This panel fills the wing of a survey drone between its root rib and the boom that carries two rotors. Coordinates in mm: x aft from the leading edge, y from the centre plane, z up.

The section is constant: chord 288, 12 per cent thick (12.6 with the 3.3 trailing edge blended in), 3 per cent camber, nose at z = 3, tail at z = −13. The boom's flat flank is at y = 347.5, from z = −12.5 to 12.5; a plastic fairing glued on top of the boom carries the wing's upper face across it. The rib ends at y = 125 and x = 231; it is a hollow shell with a 1.8 wall, free inside down to y = 120. Behind it the skin continues to y = 106.3. Carbon spars pass through: Ø12 at x = 70, z = 4, and Ø10 at x = 193, z = 1, whose x may vary by ±0.3. Leads need a way 55 × 11 at x = 116.5, z = 4.5.

The spars take bending. One rotor at full thrust twists the panel by 15 N m. 600 a year.

The panel must hold an aerofoil shape and take knocks, so it is moulded in bead foam. Solid, it would be 1.65 litres, about 250 g at 150 g/l, so I core it to a 4 mm skin. The hollow narrows toward the root, and its core draws out at the boom end.

A closed shell also suits the twist: 15,000 / (2 × 6,300 × 4) = 0.3 MPa of shear. That should hold, but I want it proved on the first wings. The boom's flank alone would leave the shell open: from x = 20 to 167 the upper skin lies wholly above it. So I glue the skin's end to the side of the fairing there as well, over its full 4 mm, and the joint carries the same 0.3 MPa as the skin. The fairing goes on the boom before this panel; let down afterwards, it would wipe the glue off. Its side leans away by 1° of draft, so the gap grows from 0.05 mm at the boom to 0.26 mm at the top, and thickened epoxy fills it.

Each spar runs in a foam sleeve about 3.5 mm thick, tied to both skins by a 4 mm web. The holes leave 0.05 mm all round for epoxy, and the rear one is a slot 0.6 mm longer, so a jig can set the spar pitch.

At the root a tongue 4.5 mm long plugs into the rib's shell, which lines up the skins and widens the glued band from the 1.8 mm of the rib's edge to 6.3 mm. The leads pass the end wall through a slot 58.8 × 11 mm.

CAD program (CadQuery, mm):

```python
"""Inner wing right."""

import math
import cadquery as cq

GLUE = 0.05  # bond line
SKIN = 4
CHORD, ROOT_Y, BOOM_Y, BOOM = 288, 106, 360, 25
WING_FOIL = (0.12, 0.03)
BLUNT = 3.3  # trailing edges of foam
ROOT = (0, CHORD, 3, -13)
SPARS = [(70, 4, 12), (193, 1, 10)]  # x, z, diameter
PITCH_FLOAT = 0.6
RIB_Y = 125
RIB_END = 231
RIB_BOSS_Y = 120
WALL = 1.8
PLUG_X = 116.5
PLUG_Z = 4.5
PLUG_SHELL = 27.4
DUCT = (30, 11)


def across(y):
    """A workplane across the wing at y, with local x, y = x, z."""
    return cq.Workplane("XZ", origin=(0, y, 0))


def foil_height(chord, share, foil, side, blunt=BLUNT):
    """Height over the chord line of a four-digit aerofoil's upper (side 1) or lower (-1) face."""
    thick, camber = foil
    half = 5 * thick * (0.2969 * math.sqrt(share) - 0.126 * share - 0.3516 * share ** 2 + 0.2843 * share ** 3 - 0.1036 * share ** 4)
    arch = camber * (1 - ((share - 0.42) / (0.42 if share < 0.42 else 0.58)) ** 2)
    return chord * (arch + side * half) + side * blunt / 2 * math.sqrt(share)


def root_height(share, side):
    """Height of the root section's upper (side 1) or lower (-1) face."""
    _, _, z_lead, z_trail = ROOT
    return z_lead + (z_trail - z_lead) * share + foil_height(CHORD, share, WING_FOIL, side)


def root_band(y0, y1, grow=0, end=CHORD):
    """The wing's root section from y0 to y1, grown outward by grow, and cut off square at x = end."""
    steps = 12
    last = math.sqrt(end / CHORD)

    def point(t):
        return CHORD * t * t, root_height(t * t, math.copysign(1, t))

    points = []
    for k in range(-steps, steps + 1):
        t = last * k / steps
        (xa, za), (x, z), (xb, zb) = point(t - 1e-4), point(t), point(t + 1e-4)
        length = math.hypot(xb - xa, zb - za)
        points.append((x - (zb - za) / length * grow, z + (xb - xa) / length * grow))
    for k in (0, -1):
        points[k] = (end + grow, points[k][1])
    return across(y0).spline(points, parameters=list(range(len(points)))).close().extrude(y0 - y1)


def cell_wire(y, end, skin):
    """The outline of the panel's hollow at y."""
    xs = [11 + (end - 11) * (n / 6) ** 1.5 for n in range(7)]
    top, bottom = ([(x, root_height(x / CHORD, side) - side * skin) for x in xs] for side in (1, -1))
    return across(y).spline(top).lineTo(*bottom[-1]).spline(bottom[::-1]).close().val()


def inner_cell():
    """The hollow of the panel, with a sleeve and a web for each spar. It only narrows from the first station on, so its core draws out"""
    wires = [cell_wire(BOOM_Y + 10, 245, SKIN), cell_wire(RIB_Y + SKIN, 245 - 0.2, SKIN + 0.1)]
    hollow = cq.Workplane(obj=cq.Solid.makeLoft(wires, True))
    for x, z, d in SPARS:
        hollow = hollow.cut(across(-50).center(x, 0).rect(SKIN, 100).extrude(-1150))
        hollow = hollow.cut(across(-50).center(x, z).circle((d + 7) / 2).extrude(-1150))
    return hollow


def make_inner_wing_right():
    end = BOOM_Y - BOOM / 2 - GLUE  # glued to the boom's flank and, above it, to the fairing's side
    panel = root_band(ROOT_Y + 0.3, end)
    rib_space = cq.Workplane("XY").box(RIB_END + 0.2 + 10, RIB_Y + GLUE - 100, 80, centered=False).translate((-10, 100, -40))
    panel = panel.cut(rib_space)
    panel = panel.union(root_band(RIB_BOSS_Y + 0.5, RIB_Y + 1, -WALL - 0.2, RIB_END))  # tongue in the root rib

    # the rear spar's hole is a short slot
    (x0, z0, d0), (x1, z1, d1) = SPARS
    front_spar = across(100).center(x0, z0).circle(d0 / 2 + GLUE).extrude(-300)
    rear_spar = across(100).center(x1, z1).slot2D(d1 + 2 * GLUE + PITCH_FLOAT, d1 + 2 * GLUE).extrude(-300)
    wing_duct = across(100).center(PLUG_X, PLUG_Z).slot2D(2 * PLUG_SHELL + 4, DUCT[1]).extrude(-300)
    return panel.cut(front_spar).cut(rear_spar).cut(wing_duct).cut(inner_cell())


result = make_inner_wing_right()
```
